Lashes clump, so an eyelash curler needs a comb that rises with its lower jaw and parts them during the squeeze.

Radii are from the centre of the jaw's curve, heights from its underside.

- The jaw is a steel trough: floor 0.7 mm thick, front wall 0.7 mm thick with its outer face at radius 19.1, rim at height 2.5 mm. The bend between floor and wall has an inside radius of 0.35 mm.
- The floor has a 1.7 mm hole at the middle, at radius 17.
- Two 1.8 mm wires come up through the floor at radius 17, 5.9 mm either side of the middle. Each has a collar beneath it, 2.6 mm across and 0.5 mm high.
- A soft pad fills the trough up to height 4 mm; its front is at radius 18.4.
- A blade comes down on the pad, its front face at about radius 17.7, and must not be touched.
- Guide posts leave 29.6 mm of width.
- It is fitted by a straight push from the front, without tools or loose fasteners.
- Damp, make-up, skin contact.
- 500,000 a year.

Fine teeth and a snap fit in one piece point to injection-moulded acetal, which is springy and takes up little water.

The comb wraps the front of the jaw. A 1.6 mm lip goes under the floor and a 0.7 mm ledge goes over the rim, with 0.1 mm of play. A ramp on the ledge lifts it over the rim. A barb on the lip, 1.5 mm across and 0.55 mm high, snaps into the floor's hole. It sits on a tongue that a window separates from the front wall, so only the tongue has to bend. Notches 2.8 mm wide clear the wires and collars, and one of them also forms the tongue's free end.

There are 20 teeth, 3 mm long at 1.4 mm pitch, with 0.6 mm gaps. Their inner faces start at radius 18.5 and curve forward above the pad, away from the blade. The slots run fore and aft, along the mould's pull. At 28.4 mm wide, the comb clears the posts by 0.6 mm on each side.

The part in FreeCAD (millimetres):

```python
"""Comb."""

from math import radians, sqrt, tan
import FreeCAD as App
import Part
from FreeCAD import Vector

BLADE_R = 17
JAW_T = 0.7
JAW_BEND = 0.35
JAW_H = 2.5
PAD_W = 2.8
PAD_H = 3.3
LINK = 1.8
LINK_Y = 5.9
COMB_W, COMB_ARC, LIP_R, LIP_T, NOTCH_W = 28.4, 51, 15.3, 1.6, 2.8
HEEL, BELLY, WAIST, TOOTH_TIP = (19.6, -LIP_T), (21.4, 1.4), (20.4, 3.7), (20.7, 5.5)
TEETH, TOOTH_PITCH, TOOTH_GAP, TOOTH_ROOT, TOOTH_TOP = 20, 1.4, 0.6, 3, 6
COMB_PLAY, LEDGE, LEAD_IN, COMB_DRAFT = 0.1, 0.7, (0.45, 0.55), 1.5  # the ledge's ramp lifts the comb over the jaw's rim
BARB_D = 1.5
BARB_H = 0.55
WINDOW_H = 1.2
WINDOW_R = 0.5
LINK_X = sqrt(BLADE_R**2 - LINK_Y**2)
WINDOW_W = 2 * LINK_Y + NOTCH_W

wall, rim = BLADE_R + PAD_W / 2 + JAW_T + COMB_PLAY, JAW_H + COMB_PLAY
ledge = wall - LEDGE
lean = tan(radians(COMB_DRAFT)) * (HEEL[0] - LIP_R)
bend = 2 * JAW_BEND


def xz(x, z):
    return Vector(x, 0, z)


def yz(y, z):
    return Vector(0, y, z)


def tangent_arc(start, tangent, end):
    """Arc from start to end that leaves start along the unit vector tangent."""
    chord = end - start
    toward_mid = tangent + chord * (1 / chord.Length)
    mid = start + toward_mid * (chord.Length / toward_mid.Length**2)
    return Part.Arc(start, mid, end).toShape()


# lip under the jaw, ledge over its rim
ledge_top, crown = xz(ledge, JAW_T + PAD_H), xz(WAIST[0], TOOTH_TOP)
bend_start, bend_end = xz(wall - bend, 0), xz(wall, bend)
profile = Part.Wire([
    Part.makePolygon([
        bend_end,
        xz(wall, rim),
        xz(ledge + LEAD_IN[0], rim),
        xz(ledge, rim + LEAD_IN[1]),
        ledge_top,
    ]),
    tangent_arc(ledge_top, Vector(0, 0, 1), crown),
    Part.LineSegment(crown, xz(*TOOTH_TIP)).toShape(),
    Part.Arc(xz(*TOOTH_TIP), xz(*WAIST), xz(*BELLY)).toShape(),
    Part.makePolygon([
        xz(*BELLY),
        xz(*HEEL),
        xz(LIP_R, lean - LIP_T),
        xz(LIP_R, 0),
        bend_start,
    ]),
    tangent_arc(bend_start, Vector(1, 0, 0), bend_end),
])
comb = Part.Face(profile).revolve(Vector(0, 0, 0), Vector(0, 0, 1), 2 * COMB_ARC)
comb.rotate(Vector(0, 0, 0), Vector(0, 0, 1), -COMB_ARC)
comb = comb.common(
    Part.makeBox(4 * BLADE_R, COMB_W, BLADE_R, Vector(-2 * BLADE_R, -COMB_W / 2, -BLADE_R / 2))
)

gaps = [
    Part.makeBox(
        BLADE_R,
        TOOTH_GAP,
        TOOTH_TOP,
        Vector(BLADE_R / 2, (i - (TEETH - 2) / 2) * TOOTH_PITCH - TOOTH_GAP / 2, TOOTH_ROOT),
    )
    for i in range(TEETH - 1)
]

# notches for the two wires; the one at +Y runs through and ends the tongue
slot_start = Vector(LINK_X, -LINK_Y - NOTCH_W / 2, 0)
slot_end = Vector(LINK_X, -LINK_Y + NOTCH_W / 2, 0)
slot = Part.Wire([
    Part.Arc(slot_start, Vector(LINK_X + NOTCH_W / 2, -LINK_Y, 0), slot_end).toShape(),
    Part.makePolygon([
        slot_end,
        slot_end - Vector(2 * LINK, 0, 0),
        slot_start - Vector(2 * LINK, 0, 0),
        slot_start,
    ]),
])
notches = [
    Part.Face(slot).extrude(Vector(0, 0, -2 * LIP_T)),
    Part.makeBox(
        BLADE_R,
        NOTCH_W,
        2 * LIP_T,
        Vector(LINK_X - BLADE_R / 2, LINK_Y - NOTCH_W / 2, -2 * LIP_T),
    ),
]

# eased at the tongue's root
right_start, right_end = yz(WINDOW_W / 2, WINDOW_H - WINDOW_R), yz(WINDOW_W / 2 - WINDOW_R, WINDOW_H)
left_start, left_end = yz(-WINDOW_W / 2 + WINDOW_R, WINDOW_H), yz(-WINDOW_W / 2, WINDOW_H - WINDOW_R)
outline = Part.Wire([
    Part.makePolygon([
        left_end,
        yz(-WINDOW_W / 2, WINDOW_R),
        yz(-WINDOW_W / 2 + WINDOW_R, 0),
        yz(WINDOW_W / 2, 0),
        right_start,
    ]),
    tangent_arc(right_start, Vector(0, 0, 1), right_end),
    Part.LineSegment(right_end, left_start).toShape(),
    tangent_arc(left_start, Vector(0, -1, 0), left_end),
])
window = Part.Face(outline).extrude(Vector(2 * BLADE_R, 0, 0))

# the barb's lead-in
foot = Vector(BLADE_R - BARB_D / 2, -BARB_D, 0)
lead_in = Part.Face(
    Part.makePolygon([
        foot,
        Vector(BLADE_R, -BARB_D, BARB_H),
        Vector(BLADE_R - BARB_D / 2, -BARB_D, BARB_H),
        foot,
    ])
).extrude(Vector(0, 2 * BARB_D, 0))

# two half-round sides that meet at the foot of the lead-in
front, back = Vector(BLADE_R - BARB_D / 2, 0, 0), Vector(BLADE_R + BARB_D / 2, 0, 0)
barb = Part.Face(
    Part.Wire([
        Part.Arc(front, Vector(BLADE_R, -BARB_D / 2, 0), back).toShape(),
        Part.Arc(back, Vector(BLADE_R, BARB_D / 2, 0), front).toShape(),
    ])
).extrude(Vector(0, 0, BARB_H))
barb = barb.cut(lead_in)

result = comb.cut(gaps).cut(notches).cut(window).removeSplitter().fuse(barb)
Part.show(result)
```
